A mast parts the front edge of each tray on a delivery robot, and this part is the piece of rim on either side of it, which stops goods that slide forward with about 12 N. Measured from the tray's middle, it fills the way from the mast's side at 40 mm to a moulded corner at 153 mm. The corner's tongue enters it by 8 mm; it is 8.1 mm wide, centred 6 mm behind the rim's front, and spans 6.15 to 18.05 mm above the underside of the tray's plate. That plate is 3 mm thick, ends 2 mm behind the front, and has M3 screw holes 7 mm behind the front at 67 and 128 mm. On some trays a lamp's lead leaves downward at 52 mm, through a 5 mm hole in the plate, also 7 mm behind the front. The same part must serve left and right; 2,000 a year.

A hollow section suits three needs at once: it takes the tongue, hides the lead and is stiff. I extrude it in 6063-T6, 12 mm wide and 20 mm high, saw it to 111 mm and powder coat it. That leaves 2 mm to the mast.

The walls are 1.8 mm, and the inside of 8.4 x 12.2 mm gives the tongue 0.15 mm of play all round. The floor is 3 mm, so that an M3 thread has six turns. The front wall runs 3 mm below that floor as a lip and hides the plate's cut edge. The upper edges are rounded by 0.6 mm for hands.

The two threads lie 25 mm from the ends. A lead hole is drilled 10 mm from each end, though only the one beside the mast is ever used; this makes the piece the same for both sides.

CAD program (CadQuery, mm):

```python
"""Tray front rail. x = 0 is its own middle, 97.5 from the tray's; y runs rearward from the rim's front, and z up from the underside of the tray's plate."""

import cadquery as cq

TRAY_W = 426
RIM_R = 60
RIM_W = 12
RIM_H = 20
RIM_WALL = 1.8
RIM_FLOOR = 3
PLATE_T = 3
RAIL_SCREW_END = 25
RAIL_SCREW_IN = 7
LAMP_DROP_X = 52
LAMP_DROP_D = 5
MAST_W = 80


def holes(body, points, d):
    """Holes at points of the rail's floor, through it."""
    floor = cq.Workplane("XY", origin=(0, 0, PLATE_T + RIM_FLOOR))
    return body.copyWorkplane(floor).pushPoints(points).hole(d, RIM_FLOOR)


def pair(pitch, y=0):
    return [(s * pitch / 2, y) for s in (-1, 1)]


STUB_L = (TRAY_W - MAST_W) / 2 - 2 - RIM_R  # the mast parts a tray's front rail


def rail(length):
    """Outline and hollow, across the rail from its outer face: a lip hides the plate's edge."""
    w, floor = RIM_WALL, PLATE_T + RIM_FLOOR
    bar = (
        cq.Workplane("YZ")
        .polyline([(0, 0), (w, 0), (w, PLATE_T), (RIM_W, PLATE_T), (RIM_W, RIM_H), (0, RIM_H)])
        .close()
        .moveTo(w, floor)
        .rect(RIM_W - 2 * w, RIM_H - w - floor, centered=False)
        .extrude(length / 2, both=True)
        .edges("|X and >Z")
        .fillet(0.6)
    )
    return holes(bar, pair(length - 2 * RAIL_SCREW_END, RAIL_SCREW_IN), 3)


def make_tray_front_rail():
    """A lamp's lead can leave by a hole near either end, so that it serves both sides."""
    plain = rail(STUB_L)
    return holes(plain, pair(2 * (TRAY_W / 2 - RIM_R - STUB_L / 2 - LAMP_DROP_X), RAIL_SCREW_IN), LAMP_DROP_D)


result = make_tray_front_rail()
```
